This housing holds a solenoid air valve's pilot stage: 6,000 a year, splashed, 0 to 50 °C. Depths run from the valve block's face, (y, z) from its centre, in mm.

- Block and clamp plate: 27 × 40, 21.5 apart, M3 screws at (−9.4, 15) and (9.4, −15).
- Air: 8 bar, from the block at (−10, −7.5).
- Plunger: 7.4 across, on (0, 1.5), shuts the air off at depth 17.1. Its tube's 11 × 2 flange, with a 1.5 O-ring, sits under the plate.
- Piston: 22 lip seal, on (0, 3). Released air drives it 5 from depth 10; 304 N reacts on the housing. Its front must vent.
- Hand button: along z at depth 16.5, y 0. Head 9.5, pressed 1.8 to z 13.8; stem 4, with a 1 O-ring on 2.55; shank 2.9; spring seat z 6.8.
- Keeper pin: 1.5 × 10, inward from the plate at (4, 17.75).

Most rooms open toward the block or the plate, so the part is injection moulded along that line in glass-filled PA6. A side core forms the button's room.

- **Nozzle:** its 1.2 mm hole limits the air's push on the plunger to 0.8 × π/4 × 1.2² = 0.9 N. It stands 1.6 mm above the well's floor, so the plunger seats on it alone.
- **Air ways:** two drillings cross the moulding direction and lead air to the nozzle. Their mouths are tapped M3 for sealing screws. A 1.5 mm hole leads from the well to the piston.
- **Piston bore:** 22 mm at the floor, widening by draft toward the block. The lip seal follows this taper.
- **Button bore:** reamed parallel to 4.3 mm, because the gap of 0.875 mm squeezes the 1 mm O-ring by only 0.125 mm.
- **Vent:** a notch 1.5 mm deep in the block face opens the room in front of the piston.
- **Pockets:** they hollow the thick places from both ends.

CAD program (build123d, mm):

```python
"""Pilot housing."""

from collections import namedtuple
from build123d import *

Holes = namedtuple("Holes", "name places along d depth kind thread", defaults=("drill", 0))
X, Y, Z = Vector(1, 0, 0), Vector(0, 1, 0), Vector(0, 0, 1)
BASE = (Align.CENTER, Align.CENTER, Align.MIN)
SIDES = (-1, 1)
G14 = 13.157  # ISO 228 G1/4 air ports
LEAD_IN = (0.4, 0.7)  # 30 degrees at the mouth of the bore that the lip seal enters
THREADS = {3: (0.5, 2.5), 5: (0.8, 4.2), 6: (1, 5), G14: (1.337, 11.8)}  # pitch, tap drill
BLOCK_W = 27
BLOCK_H = 40
VENT_Z = -3
SPOOL_AT, PILOT_AT, COIL_AT = (0, 3), (-10, -7.5), (0, 1.5)  # y, z of piston, pilot air and plunger
END_SCREWS = [(-9.4, 15), (9.4, -15)]
PILOT_L = 21.5
PLATE_R = 1.5
M3_CLEAR = 3.4
PILOT_BORE = 22
PILOT_DEPTH = 10
CROSS_X = 12.8
WELL_X = 15.5
NOZZLE_X = 17.1
BUTTON_X = 16.5
BUTTON_D = 9.5
BUTTON_TRAVEL = 1.8
BUTTON_FLOOR = 6.8
BUTTON_HEAD = 15.6
BUTTON_SHANK = 2.9
BUTTON_LAND = 4
KEEPER = (4, 17.75)
KEEPER_D = 1.5
PILOT_POCKETS = [  # face, depth, y, z, wide, high; they keep 1.5 of wall to every room that holds air
    (0, 13.5, -7.1, -14.1, 8.4, 7), (0, 13.5, 4.55, -13.9, 3.3, 7.2), (0, 9.7, -1, -13.4, 11, 7.4), (0, 9.7, 9.6, -9.1, 3.6, 4.4), (0, 9, 3, 16.9, 16, 2.6),
    (PILOT_L, -9.5, 8.9, 13, 4.8, 9.4), (PILOT_L, -9.5, -8.4, 10.1, 5.8, 2.8), *[(PILOT_L, -9.3, s * 9.9, 1.1, 2.9, 11.4) for s in SIDES],
    (PILOT_L, -5.7, -2.6, -12.2, 17.4, 10.8), (PILOT_L, -5.7, 7.3, -8.8, 8, 5.4)]
FLOOR_POCKETS = [*[(PILOT_DEPTH, 3.8, s * 4.8, -0.4, 3.9, 8.6) for s in SIDES], (PILOT_DEPTH, 2.7, 0, 7, 8.4, 3.6)]  # these hold pilot air
TUBE_FLANGE = (11, 2)
PILOT_HOLES = [
    Holes("cross hole", [(CROSS_X, BLOCK_W / 2, PILOT_AT[1])], -Y, 3, BLOCK_W / 2 - PILOT_AT[0], "tap", 7.5),
    Holes("riser", [(CROSS_X, COIL_AT[0], -BLOCK_H / 2)], Z, 3, BLOCK_H / 2 + COIL_AT[1] + 0.8, "tap", 7.5),
    Holes("nozzle", [(NOZZLE_X, *COIL_AT)], -X, 1.2, NOZZLE_X - CROSS_X),
    Holes("way to the piston", [(WELL_X, 3.7, COIL_AT[1])], -X, 1.5, 3),
    Holes("keeper pin", [(PILOT_L, *KEEPER)], -X, KEEPER_D + 0.1, 10.3),
]
BUTTON_BORE = Holes("button bore", [(BUTTON_X, 0, BUTTON_HEAD - BUTTON_TRAVEL)], -Z, BUTTON_LAND + 0.3, 5, "ream")  # lets a lightly squeezed ring seal


def drill(*sets):
    for h in sets:
        with Locations(*[Plane(p, z_dir=h.along) for p in h.places]):
            Cylinder((THREADS[h.d][1] if h.thread else h.d) / 2, h.depth, align=BASE, mode=Mode.SUBTRACT)
            if h.thread:
                Cylinder(h.d / 2, h.thread, align=BASE, mode=Mode.SUBTRACT)


def turned(profile, axis=Axis.Z, mode=Mode.ADD, rounded=(), radius=0):
    """Revolves a closed outline of (radius, place along the axis); the corners listed under rounded take the radius."""
    place = lambda r, z: Plane(axis.position, z_dir=axis.direction).from_local_coords((r, 0, z))
    outline = Face(Wire.make_polygon([place(*p) for p in profile]))
    if rounded:
        outline = outline.fillet_2d(radius, [outline.vertices().sort_by_distance(place(*p))[0] for p in rounded])
    revolve(outline, axis, mode=mode)


def lead_in(d, mouth, inward):
    wide, deep = LEAD_IN
    turned([(0, 0), (d / 2 + wide, 0), (d / 2, deep), (0, deep)], Axis(mouth, inward), Mode.SUBTRACT)


def along_x(y, z):
    return Axis((0, y, z), X)


def button_room():
    stop, bore, guide = BUTTON_HEAD - BUTTON_TRAVEL, BUTTON_LAND / 2 + 0.08, BUTTON_SHANK / 2 + 0.05
    with BuildPart() as room:
        turned([(0, BLOCK_H / 2), (BUTTON_D / 2 + 0.18, BLOCK_H / 2), (BUTTON_D / 2 + 0.12, stop), (bore + 0.35, stop), (bore, stop - 0.55),
                (bore - 0.07, BUTTON_FLOOR), (guide + 0.04, BUTTON_FLOOR), (guide, 3.25), (0, 3.25)], Axis((BUTTON_X, 0, 0), Z))
        with BuildSketch(Plane.XY.offset(stop)), Locations((PILOT_L, 0)):  # the head's room is open toward the plate
            Rectangle(4, 5)
        extrude(amount=BLOCK_H / 2 - stop, taper=-0.6)
    return room.part


def pilot_moulding():
    with BuildPart() as pilot:
        with BuildSketch(Plane.YZ):
            RectangleRounded(BLOCK_W, BLOCK_H, PLATE_R)
        extrude(amount=PILOT_L, taper=0.6)
        turned([(0, 0), (PILOT_BORE / 2 + 0.1, 0), (PILOT_BORE / 2, PILOT_DEPTH), (0, PILOT_DEPTH)], along_x(*SPOOL_AT), Mode.SUBTRACT)
        lead_in(PILOT_BORE + 0.1, (0, *SPOOL_AT), X)
        seat = PILOT_L - TUBE_FLANGE[1]
        turned([(0, PILOT_L), (6.75, PILOT_L), (6.7, seat), (4.6, seat), (4.5, WELL_X), (1.7, WELL_X), (1.2, NOZZLE_X), (0, NOZZLE_X)], along_x(*COIL_AT), Mode.SUBTRACT)
        for x, depth, y, z, wide, high in PILOT_POCKETS + FLOOR_POCKETS:
            with BuildSketch(Plane.YZ.offset(x)), Locations((y, z)):
                RectangleRounded(wide, high, 1.2)
            extrude(amount=depth, taper=0.6, mode=Mode.SUBTRACT)
        add(button_room(), mode=Mode.SUBTRACT)
        turned([(0, 0), (1.5, 0), (1.3, CROSS_X + 1), (0, CROSS_X + 1)], along_x(*PILOT_AT), Mode.SUBTRACT)  # pilot air
        for at in END_SCREWS:
            turned([(0, 0), (M3_CLEAR / 2, 0), (M3_CLEAR / 2 + 0.25, PILOT_L), (0, PILOT_L)], along_x(*at), Mode.SUBTRACT)
        with Locations((0, -BLOCK_W / 2, VENT_Z)):  # vents the room in front of the piston
            Box(3, BLOCK_W, 2, mode=Mode.SUBTRACT)
    return pilot.part


with BuildPart() as pilot:
    add(pilot_moulding())
    drill(*PILOT_HOLES, BUTTON_BORE)

result = pilot.part
```
